The mast of a small truck crane must come off its turning post, so the two meet in a bolted joint. This part is the mast's half of it. The datum is the post's axis, with X toward the load.

- Below it lies a flat flange of 164 mm diameter with six M10 bolts on a 142 mm circle, the first 30° from X. Their washers are 20 mm across.
- Above it stands a steel box tube, 76.2 mm square, leaning 15° away from the load. Its level-cut end reaches 39.4 mm either way along X, and has 8 mm fillet welds. Two 8 mm plates, welded at Y ±27, reach X 43.
- The tube is closed at its top, and is washed and coated after welding.
- The joint carries a forward moment of 6.7 kNm, and 9.4 kNm in overload, without permanent set.
- 1,500 a year, for outdoor use.

Four of the six bolts stand 61.5 mm from the middle, so 9.4 kNm pulls each of the rear two with 38 kN. They sit 14 mm outside the weld's toe and bend the plate there: 76 kN × 14.1 mm over a chord 134 mm wide.

In 12 mm plate that is about 335 MPa, just under the yield of S355. A 10 mm plate would see over 480 MPa, so 12 mm it is.

The disc is 164 mm across, which covers the washers with 1 mm to spare and matches the flange below. It is laser cut, with 11 mm bolt holes. A 12 mm hole in the middle lets the wash water out of the closed tube before coating.

The model, in CadQuery:

```python
"""Mast flange."""

import cadquery as cq

M10_HOLE = 11
DRAIN = 12
FLANGE_D = 164
FLANGE_PCD = 142
MAST_FLANGE_T = 12

result = (
    cq.Workplane("XY")
    .circle(FLANGE_D / 2)
    .circle(DRAIN / 2)
    .extrude(MAST_FLANGE_T)
    .faces(">Z")
    .workplane(origin=(0, 0, MAST_FLANGE_T))
    .polarArray(FLANGE_PCD / 2, 30, 360, 6)
    .hole(M10_HOLE)
)
```
